Behind each flank of a small drone sit an infrared receiver and, 6 mm further back, its 940 nm lamp, and both look out through one window that should hide them from view. The window closes a notch in the ABS shell, open at the top and 15.5 mm long, with a flat sill that leans inward by 3.5°. From the middle of the sill at the notch's inner face, the receiver is 0.8 mm forward and the lamp 5.2 mm back. At the sill the shell's outer surface lies about 1.8 mm outside that face at the notch's front end and 1.4 mm at its rear end, and it curves inward toward the roof some 3 mm up. No load acts on it beyond handling. The same piece has to serve the left and the right flank, at 120,000 a year.

The piece has to look dark yet pass 940 nm, so it is smoked, infrared-clear PC, injection moulded in a polished mould and glued in.

It is 15.4 mm long, which leaves 0.05 mm at each end of the notch, and 4.9 mm high. At 2.2 mm thick it stands a little proud of the shell, so a small error in the seat doesn't show as a step inward. The outer face is upright for its lower 2.7 mm; above that it falls back in two slopes to follow the shell's shoulder. Its outer ends are bevelled, but only down to 1.9 mm. Bevels down to 1.4 mm would go too far at the front, where the shell's surface is 1.8 mm out: low on that end the window would lie almost 0.4 mm below the shell, and the step inward would show. At 1.9 mm it stands 0.1 mm proud there, and 0.5 mm at the rear end.

The shape is symmetrical end to end, so one mould serves both flanks. The ends draw in by 0.6° toward the top, to leave the mould. The sill side is flat and is the parting face. The gate is on the inner face, where its mark can't be seen.

The model, in build123d:

```python
"""Side window. One dark pad a side, a little proud of the shell."""

import math
from build123d import *

SIDE_PAD = (2.2, 15.4, 4.9)
KEEP = Mode.INTERSECT


def tan(angle):
    return math.tan(math.radians(angle))


def spot(axis, s, u, v):
    return Vector({"x": (s, u, v), "y": (u, s, v), "z": (u, v, s)}[axis])


def contour(corners, axis, s):
    """A closed outline square to an axis. A corner is (u, v), or (u, v, r) if it is rounded over r; r = None bows the whole side toward it."""
    points, count = [spot(axis, s, *c[:2]) for c in corners], len(corners)
    sizes = [c[2] if len(c) > 2 else 0 for c in corners]

    def leaves(i, j):
        side = points[j % count] - points[i]
        most = side.length * (0.75 if sizes[j % count] == 0 else 0.49)
        return points[i] + side.normalized() * (sizes[i] * most / (sizes[i] ** 4 + most ** 4) ** 0.25)

    edges = []
    for i, size in enumerate(sizes):
        if size is not None:
            j = (i + 1) % count
            if size:
                edges.append(Edge.make_bezier(leaves(i, i - 1), points[i], leaves(i, j)))
            if sizes[j] is None:
                edges.append(Edge.make_bezier(leaves(i, j), points[j], leaves((j + 1) % count, j)))
            else:
                edges.append(Edge.make_line(leaves(i, j), leaves(j, i)))
    return Wire(edges)


def normals(corners):
    """The inward normal of each side of an anticlockwise outline."""
    return [Vector(a[1] - b[1], b[0] - a[0]).normalized() for a, b in zip(corners, corners[1:] + corners[:1])]


def inset(corners, by):
    """An anticlockwise outline with its sides moved inward, by one amount or by one each."""
    ways, out = normals(corners), []
    by = by if isinstance(by, list) else [by] * len(corners)
    for i, corner in enumerate(corners):
        middle = (ways[i - 1] + ways[i]).normalized()
        across = Vector(-middle.Y, middle.X)
        c, s = ways[i].dot(middle), ways[i].dot(across)
        move = middle * ((by[i] + by[i - 1]) / (2 * c)) + across * ((by[i] - by[i - 1]) * s / (2 * (s * s + 0.05 * (1 - abs(s) * 2) ** 2 * (abs(s) < 0.5))))
        size = corner[2] if len(corner) > 2 else 0
        out.append((corner[0] + move.X, corner[1] + move.Y, size and max(size - min(by[i], by[i - 1]) * s / c, 0.4)))
    return out


def prism(corners, s0, s1, draft=0.0, axis="z"):
    """An outline extruded from s0 to s1; with draft it narrows on the way, with negative draft it widens."""
    if not draft:
        return Solid.extrude(Face(contour(corners, axis, s0)), spot(axis, s1 - s0, 0, 0))
    if sum(a[0] * b[1] - a[1] * b[0] for a, b in zip(corners, corners[1:] + corners[:1])) < 0:
        corners = corners[::-1]
    if draft < 0:
        corners, s0, s1, draft = inset(corners, abs(s1 - s0) * tan(draft)), s1, s0, -draft
    if any(len(c) > 2 and c[2] != 0 for c in corners):
        return Solid.make_loft([contour(corners, axis, s0), contour(inset(corners, abs(s1 - s0) * tan(draft)), axis, s1)], ruled=True)
    rings = [[spot(axis, s, *c[:2]) for c in ring] for s, ring in ((s0, corners), (s1, inset(corners, abs(s1 - s0) * tan(draft))))]
    sides = [[rings[0][i - 1], rings[0][i], rings[1][i], rings[1][i - 1]] for i in range(len(corners))]
    return Solid(Shell([Face(Wire.make_polygon(ring)) for ring in rings + sides])).fix()


thick, long, high = SIDE_PAD
with BuildPart() as window:
    with BuildSketch(Plane.XZ):
        Polygon((-0.5, 0), (thick + 0.5, 0), (thick + 0.5, high - 2.9), (thick - 0.8, high - 1.1), (0.3, high), (-0.5, high), align=None)
    extrude(amount=long, both=True)
    side = [(0, long / 2), (thick - 0.3, long / 2), (thick, long / 2 - 1.8, 1)]  # the bevels stop just outside the shell
    add(prism([(c[0], -c[1], *c[2:]) for c in side] + side[::-1], 0, high + 0.1, 0.6), mode=KEEP)

result = window.part
```
